At the tip of each of a drone's six arms a position lamp must shine outward and about 30 degrees down. Its housing also closes the arm's tube. The datum is where the tube's axis meets the upright motor axis; x points outward, z up.
- The tube, 30 outside and 28 inside, ends at x = 28.5.
- A metal saddle ends in a flat face at x = 29, 47 wide and up to z = 18. It has M2.5 threads 20 to each side, at z = 5. Its cap, under the tube, also ends at x = 29 and reaches down to z = -18.
- The motor, 91.6 in diameter, stands above z = 18.
- Lamp board: 34 x 11 x 1.6, held by one 2.2 mm thread-forming screw on its long axis, 13.5 from its middle.
- Clear lens: 39 x 14 x 3.
- Two thin wires come out of the tube.
- Rain to IP44. 360 a year.

The lamp's direction sets the shape: a wedge 23 mm wide, whose outer face leans so that the light leaves 31 degrees below level. The lens lies in a 2 mm deep recess in that face and is glued all round, which seals the front. Behind it a pocket, 8 mm deep from the face, takes the board and leaves 4.4 mm above it for its parts.

A 3 mm flange bears on the saddle and takes the two M2.5 screws. A 27.6 mm spigot, 4 mm long, enters the tube, centres the housing and shuts the end. A 10 mm wide way leads the wires through the spigot to the board, so none run outside.

Above the tube the housing stays 2 mm below the motor, and further out the wedge leans away from it.

The sloping pockets and the hidden wire way would be awkward to mill or mould. Sintered PA12 forms them directly.

The part in build123d (millimetres):

```python
"""Lamp housing. A wedge that shuts the tube's end and aims the position lamp out and down."""

import math
from build123d import *

ARM_D, ARM_WALL = 30, 1
BOND = 0.2  # over the lens's length and width: gap for glue
CLEAR = {2.2: 2.5, 2.5: 2.9, 3: 3.4, 4: 4.5}  # clearance holes
PILOT = {2.2: 1.75, 2.9: 2.3}  # for thread-forming screws
SADDLE_L = 58
LAMP_SCREW = (20, 5)
LAMP_W, LAMP_FLANGE, LAMP_FOOT, LAMP_SLOPE, LAMP_FACE = 23, 3, (33, -32), 59, 68
LAMP_BOARD = (34, 11)
LAMP_BOARD_DEPTH = 8
LAMP_BOARD_HOLE = 13.5
LENS, LENS_UP = (39, 14, 3), 26
CUT = Mode.SUBTRACT
LOW = (Align.CENTER, Align.CENTER, Align.MIN)
X, Y, Z = Vector(1, 0, 0), Vector(0, 1, 0), Vector(0, 0, 1)


def at(origin, z=Z, x=None):
    """A place, with its z axis and, if it matters, its x axis."""
    return Location(Plane(origin=origin, x_dir=x, z_dir=z))


def rod(d, start, way, length, mode=Mode.ADD):
    with Locations(at(start, way)):
        Cylinder(d / 2, length, align=LOW, mode=mode)


def hole(d, start, way, depth, lead_in=0.0):
    rod(d, start, way, depth, CUT)
    if lead_in:
        with Locations(at(start, way)):
            Cone(d / 2 + lead_in, d / 2, lead_in, align=LOW, mode=CUT)


def outline(points, radius=0.0):
    """A polygon, with its corners rounded."""
    area = sum(a[0] * b[1] - b[0] * a[1] for a, b in zip(points, points[1:] + points[:1]))
    with BuildSketch(mode=Mode.PRIVATE) as sketch:
        Polygon(*(points if area > 0 else points[::-1]), align=None)
        if radius:
            fillet(sketch.vertices(), radius)
    return sketch.sketch


LAMP_UP = Vector(math.cos(math.radians(LAMP_SLOPE)), 0, math.sin(math.radians(LAMP_SLOPE)))
LAMP_PLANE = Plane(origin=Vector(LAMP_FOOT[0], 0, LAMP_FOOT[1]) + LAMP_UP * LENS_UP, x_dir=LAMP_UP, z_dir=Y.cross(LAMP_UP))  # middle of the lens, on the sloping face

back = SADDLE_L / 2
top = Vector(LAMP_FOOT[0], 0, LAMP_FOOT[1]) + LAMP_UP * LAMP_FACE
with BuildPart() as part:
    extrude(Plane.XZ * outline([(25, -32), LAMP_FOOT, (top.X, top.Z), (top.X - 3, top.Z + 6), (58, top.Z + 6), (48, 16), (back, 16), (back, -19), (25, -19)], 1), LAMP_W / 2, both=True)
    extrude(Plane.YZ.offset(back) * outline([(-24, 16), (-24, -10), (-12, -18), (12, -18), (24, -10), (24, 16)], 3), LAMP_FLANGE)
    rod(ARM_D - 2 * ARM_WALL - 0.4, (back, 0, 0), -X, 4)  # spigot in the tube
    with BuildSketch(LAMP_PLANE):
        RectangleRounded(LENS[0] + BOND, LENS[1] + BOND, 3)
    extrude(amount=-2, mode=CUT)
    with BuildSketch(LAMP_PLANE):
        RectangleRounded(LAMP_BOARD[0] + 0.6, LAMP_BOARD[1] + 0.6, 1)
    extrude(amount=-LAMP_BOARD_DEPTH, mode=CUT)
    extrude(Plane.XZ * outline([(back - 4, -11.5), (37, -11.5), (44.5, 1), (back - 4, 1)]), 5, both=True, mode=CUT)  # way for the wires
    hole(PILOT[2.2], LAMP_PLANE.from_local_coords((LAMP_BOARD_HOLE, 0, -LAMP_BOARD_DEPTH)), -LAMP_PLANE.z_dir, 6)
    for s in (-1, 1):
        hole(CLEAR[2.5], (back, s * LAMP_SCREW[0], LAMP_SCREW[1]), X, LAMP_FLANGE)

result = part.part
```
